A robot arm's turntable runs in a ball bearing whose outer race must be held down without play. The part that does this also carries the controller board.

Datum: the bearing's axis and the top face of its outer race.
- Race: 85 mm outside, 79 mm inside its land. Nothing may touch the bearing inside 79 mm.
- Four posts with M2.5 threads stand at 46.5 mm radius, at 45° to the arm's axes. Their tops are 0.3 mm below the datum face.
- A deck of 69 mm diameter turns inside, level with this part.
- Board: 65 × 30 mm, four M2.5 holes at 58 × 23 mm, on 5 mm standoffs. It sits behind the ring and slopes down at 45° for a seated reader.
- A lead with an 8.9 × 3.9 mm plug passes from the board's front to the drum below.

We need 1,000 a year, for indoor use.

Both jobs suit one piece of 2.28 mm 5052 sheet, laser-cut and folded once, so the board needs no bracket of its own.

The ring is 105 mm outside and 79 mm inside. It covers the end face of the race and clears the deck by 5 mm all round. Drawn down on the posts, it bends over the 0.3 mm step and acts as a spring. I estimate 450 N or more on the race, to be tested.

The tab is 73 mm wide and folds down 45° at a 2.5 mm radius. A 44 mm wide window runs through the fold and 29 mm down the tab. It passes the lead and its plug, and leaves a 14.5 mm leg on each side. The board's holes lie near the middle of these legs. An 8.5 mm bar joins the legs at the bottom.

Two small notches in the bore mark the turntable's zero.

The part in build123d (millimetres):

```python
"""Upper ring."""

import math
from build123d import *

RING_SHEET = 2.28
CLEAR_M25 = 2.7
RING_D = 105
POST_CIRCLE = 46.5
RING_BORE = 79
TAB_W, TAB_Y, TAB_L, TAB_ANGLE, TAB_R = 73, 56.2, 37.5, 45, 2.5
WINDOW_W, WINDOW_Y, WINDOW_END = 44, 50, 29
BOARD_HOLES = [(x, y) for x in (-29, 29) for y in (11.5, -11.5)]
BOARD_DOWN = 20.5


def polar(radius, angle, centre=(0, 0)):
    return (centre[0] + radius * math.cos(math.radians(angle)), centre[1] + radius * math.sin(math.radians(angle)))


POSTS = [polar(POST_CIRCLE, 45 + 90 * k) for k in range(4)]


def rounded(corners):
    """A polygon whose corners (x, y, radius) are rounded."""
    with BuildSketch() as s:
        Polygon(*[c[:2] for c in corners], align=None)
        for x, y, *radius in corners:
            if radius:
                fillet(s.vertices().sort_by_distance((x, y, 0))[0], radius[0])
    return s.sketch


def both_sides(half):
    """The right half of an outline, continued by its mirror image."""
    return half + [(-c[0], *c[1:]) for c in reversed(half)]


def circles(points, diameter):
    with BuildSketch() as s:
        with Locations(*points):
            Circle(diameter / 2)
    return s.sketch


def fold(origin, along, outward, length, thickness, radius, angle=90):
    """A bend that starts at origin, the middle of its inner edge, and curls toward outward x along."""
    plane = Plane(origin, x_dir=along, z_dir=outward)
    with BuildPart() as p:
        with BuildSketch(plane):
            Rectangle(length, thickness, align=(Align.CENTER, Align.MAX))
        revolve(axis=Axis(plane.origin + plane.y_dir * radius, -plane.x_dir), revolution_arc=angle)
    return p.part


TAB = Pos(0, -TAB_Y, -TAB_R) * Rot(TAB_ANGLE, 0, 0) * Pos(0, 0, TAB_R)  # underside of the board tab, where its bend ends
TAB_HOLES = [(x, y - BOARD_DOWN) for x, y in BOARD_HOLES]

side_w = (TAB_W - WINDOW_W) / 2
with BuildPart() as p:
    with BuildSketch() as ring:
        Circle(RING_D / 2)
        Rectangle(TAB_W, TAB_Y, align=(Align.CENTER, Align.MAX))
        fillet([v for v in ring.vertices() if -TAB_Y + 1 < v.Y < -1], 8)
        Circle(RING_BORE / 2, mode=Mode.SUBTRACT)
        with Locations((0, -WINDOW_Y)):
            RectangleRounded(WINDOW_W, TAB_L, 3, align=(Align.CENTER, Align.MAX), mode=Mode.SUBTRACT)
        with PolarLocations(RING_BORE / 2, 2, 90):  # zero marks
            RegularPolygon(2, 3, mode=Mode.SUBTRACT)
        add(circles(POSTS, CLEAR_M25), mode=Mode.SUBTRACT)
    extrude(amount=RING_SHEET)
    for s in (1, -1):
        add(fold((s * (TAB_W - side_w) / 2, -TAB_Y, 0), (-1, 0, 0), (0, -1, 0), side_w, RING_SHEET, TAB_R, TAB_ANGLE))
    with BuildSketch(Plane(TAB)):
        add(rounded(both_sides([(TAB_W / 2, -TAB_L, 4), (TAB_W / 2, 0), (WINDOW_W / 2, 0), (WINDOW_W / 2, -WINDOW_END, 3)])))
        add(circles(TAB_HOLES, CLEAR_M25), mode=Mode.SUBTRACT)
    extrude(amount=RING_SHEET)

result = p.part
```
